- Throws the light of two germicidal UV lamps forward, off the dark front of a robot's housing.
- Heights from the floor, x from the middle, mm.
- Housing front: flat, 274 wide, from height 384 to 837.
- Two M3 nuts in it at x ±64, height 505.
- A cable grommet, 30 across, at x −110, height 815.
- Lamps: upright, at x ±146, 131 ahead of the face. They are bare from about height 376 to 768.
- No load but its own weight. UV-C every night, with disinfectant mist drifting past.
- 100 a year.

Aluminium is one of the few cheap metals that reflects UV-C well, so the part is a plain sheet of it, laser-cut from bright stock. The surface is left bare, so how long it stays bright in the mist is to be tested.

Double-sided tape holds it flat against the housing, so 0.76 mm is thick enough, and the piece weighs only about 0.2 kg. It is 268 mm wide, 3 mm short of the housing's edge on each side. It stands from 395 to 770 mm, level with nearly all of the lamps' bare length, and stays 30 mm below the grommet.

Two 3.4 mm holes match the nuts, with some play for the M3 screws. The corners have a 2 mm radius, so they don't cut a hand that wipes the housing.

The part in CadQuery (millimetres):

```python
"""Reflector, drawn lying flat about its centre: x is as in the brief, y points up from height 582.5, and z points forward from the housing's face."""

import cadquery as cq

SIDES = (-1, 1)
CLEAR = {3: 3.4, 4: 4.5, 5: 5.5, 6: 6.6}
HOUSING_X = 137
REFLECTOR_T, REFLECTOR_Z, REFLECTOR_SCREW = 0.76, (395, 770), (64, 505)

result = (
    cq.Workplane("XY")
    .rect(2 * HOUSING_X - 6, REFLECTOR_Z[1] - REFLECTOR_Z[0])
    .extrude(REFLECTOR_T)
    .edges("|Z")
    .fillet(2)
    .faces(">Z")
    .workplane(origin=(0, 0, REFLECTOR_T))
    .pushPoints([(sx * REFLECTOR_SCREW[0], REFLECTOR_SCREW[1] - sum(REFLECTOR_Z) / 2) for sx in SIDES])
    .hole(CLEAR[3])
)
```
